In the turning frame of a casting machine, one wall has a belt pulley's hub passing through its middle. The wall stands between two 6.35 mm rings that are 59 mm apart, and between two side walls that are 444.5 mm apart. Each ring has openings for two pairs of 10 mm tabs, centred 114.3 mm either side of the middle; each side wall has one pair at mid-height. The tabs of a pair are 26.7 mm apart, with a 3.4 mm screw hole between them. The hub has a 36 mm flange, and the wall has to be slipped over it during assembly. A 110 mm pulley then spins 1.9 mm off the wall's outer face. One is needed per machine, 100 a year.

What matters here is the hole. The wall goes on after the hub, so the opening must pass the 36 mm flange. At 40 mm it leaves 2 mm all round, enough for the hub to spin without touching. Above and below it 9.5 mm of board remains, and the nearest ring joints are over 70 mm from its edge, so no slot weakens that place.

The pulley runs only 1.9 mm off the face, so nothing may stand out from it. All fastening is therefore in the edges: six tab pairs, each with a T-slot that holds an M3 nut. Their screws come in through the rings and side walls, and no head lies on this wall.

The piece is a 444.5 x 59 mm rectangle plus its tabs, laser-cut from 6.35 mm melamine-faced MDF.

The model, in CadQuery:

```python
"""Outer pulley wall."""

import cadquery as cq

T = 6.35
TAB_W, TAB_PITCH = 10, 26.7
SLOT_DEPTH, NUT_SEAT = 12.7, 6.35
POCKET_W, POCKET_H = 5.8, 2.7
CLEAR = {3: 3.4, 4: 4.5, 6: 6.6, 8: 8.2}
OUTER_SIZE = 457.2
WALL_H = 59
OUTER_JOINT = 114.3
PULLEY_WALL_HOLE = 40


def spot(x, y, turn=0):
    """A joint's place on a board; its own y points out of the edge."""
    return cq.Location((x, y, 0), (0, 0, 1), turn)


def sides(distance, along, turns=(0, 90, 180, 270)):
    """Joints on the sides of a square."""
    return [spot(0, 0, turn) * spot(x, distance) for turn in turns for x in along]


def tabs(board, places):
    """Two tabs, and between them the T-slot that traps the nut."""
    for place in places:
        joint = cq.Workplane(cq.Plane(place))
        pair = (
            joint.pushPoints([(-TAB_PITCH / 2, T / 2), (TAB_PITCH / 2, T / 2)])
            .rect(TAB_W, T)
            .extrude(T)
        )
        slot = joint.center(0, -SLOT_DEPTH / 2).rect(CLEAR[3], SLOT_DEPTH).extrude(T)
        pocket = (
            joint.center(0, -NUT_SEAT - POCKET_H / 2)
            .rect(POCKET_W, POCKET_H)
            .extrude(T)
        )
        board = board.union(pair).cut(slot).cut(pocket)
    return board


wall = (
    cq.Workplane("XY")
    .rect(OUTER_SIZE - 2 * T, WALL_H)
    .circle(PULLEY_WALL_HOLE / 2)
    .extrude(T)
)
wall = tabs(
    wall,
    sides(WALL_H / 2, (-OUTER_JOINT, OUTER_JOINT), (0, 180))
    + sides(OUTER_SIZE / 2 - T, (0,), (90, 270)),
)

result = wall
```
